- Carries cold at 10 to 20 K from a refrigerator's cylinder to a cryopump's inner array, and heat from a 50 W heater during regeneration.
- Datum: the cylinder's axis, and the point where the inlet axis crosses it.
- Cylinder: 25.6 mm outside, passing right through.
- Array: flat seat 20 mm from the axis toward the inlet, 54 mm long; four M3 screws at ±10 mm across and ±18 mm along. Its legs hang 19 mm to either side of the axis, and their rivet heads stand 1.5 mm inward.
- Heater clamp, on the opposite side: 30 mm wide, 9.2 mm high with its foil; four M3 screws at ±10 and ±8 mm. Beside it a sensor on one M3 screw, 11 mm across and 21 mm toward the warm end.
- A 30 mm tube round the cylinder ends in the block, 24 mm from the datum on the warm side.
- With its clamp on, everything passes through a 68 mm hole round the axis.
- High vacuum. 1,200 a year.

Array and heater both need flat contact on a round cylinder, so the station is a rectangular block of 34 x 40 x 54 mm. It is milled from OFHC copper, which conducts very well at 15 K, and nickel plated.

The 40 mm puts both seats 20 mm from the axis. On the heater's side, the clamp's corners then reach √(15² + 29.2²) = 32.8 mm, which still passes the 68 mm hole. The seats can't come much closer either: the M3 tap drills go 9.5 mm deep and stop 0.8 mm from the bore. On the cylinder's centre line they would break into it, but 10 mm to the side they don't.

The 34 mm width leaves 2 mm to each of the array's legs, and 0.5 mm to the rivet heads on them. The length of 54 mm supports the array's whole seat and leaves 51 mm for the brazed joint with the cylinder.

The bore is 25.7 mm, which leaves a brazing gap of 0.05 mm. A 30.1 mm counterbore, 3 mm deep on the warm side, centres the tube that is brazed in there.

The model, in FreeCAD:

```python
"""Second station."""

import FreeCAD as App
import Part
from FreeCAD import Vector

UP = Vector(0, 0, 1)
FRONT = Vector(0, -1, 0)
BACK = Vector(0, 1, 0)
PIPE_8, PIPE_4, PIPE_38 = 9.73, 13.16, 16.66  # R1/8, R1/4 and R3/8 pipe threads; this part has none
PITCH = {3: 0.5, 4: 0.7, 5: 0.8, 6: 1, 8: 1.25, 20: 1.5, PIPE_8: 0.907, PIPE_4: 1.337, PIPE_38: 1.337}


def grid(xs, ys, zs):
    return [(x, y, z) for x in xs for y in ys for z in zs]


CLAMP_SCREWS = grid([-10, 10], [-8, 8], [0])
DIODE_2 = (-11, -21)
TIP_BLOCK = (34, 40, 54)
TIP_FACE, ARRAY_SCREWS = TIP_BLOCK[1] / 2, grid([-10, 10], [-18, 18], [0])
SLEEVE_SEAT = 3
# kind, d, depth, places, along; kind: drill, flat, ream, bore or tap
SECOND_STATION_HOLES = [
    ("bore", 25.7, TIP_BLOCK[2], [(0, 0, -TIP_BLOCK[2] / 2)], UP),
    ("flat", 30.1, SLEEVE_SEAT, [(0, 0, -TIP_BLOCK[2] / 2)], UP),
    ("tap", 3, 8, [(x, -TIP_FACE, z) for x, z, _ in ARRAY_SCREWS], BACK),
    ("tap", 3, 8, [(x, TIP_FACE, z) for x, z, _ in CLAMP_SCREWS], FRONT),
    ("tap", 3, 7, [(DIODE_2[0], TIP_FACE, DIODE_2[1])], FRONT),
]


def drill(part, table):
    """Cuts a table of holes in the part; a tap drill runs three pitches past its thread."""
    for kind, d, depth, places, along in table:
        for p in places:
            part = part.cut(Part.makeCylinder(d / 2, depth, Vector(*p), along))
            if kind == "tap":
                part = part.cut(Part.makeCylinder(round(d - PITCH[d], 1) / 2, depth + 3 * PITCH[d], Vector(*p), along))
    return part


station = Part.makeBox(*TIP_BLOCK, Vector(*TIP_BLOCK) * -0.5)
station = drill(station, SECOND_STATION_HOLES)

result = station
Part.show(result)
```
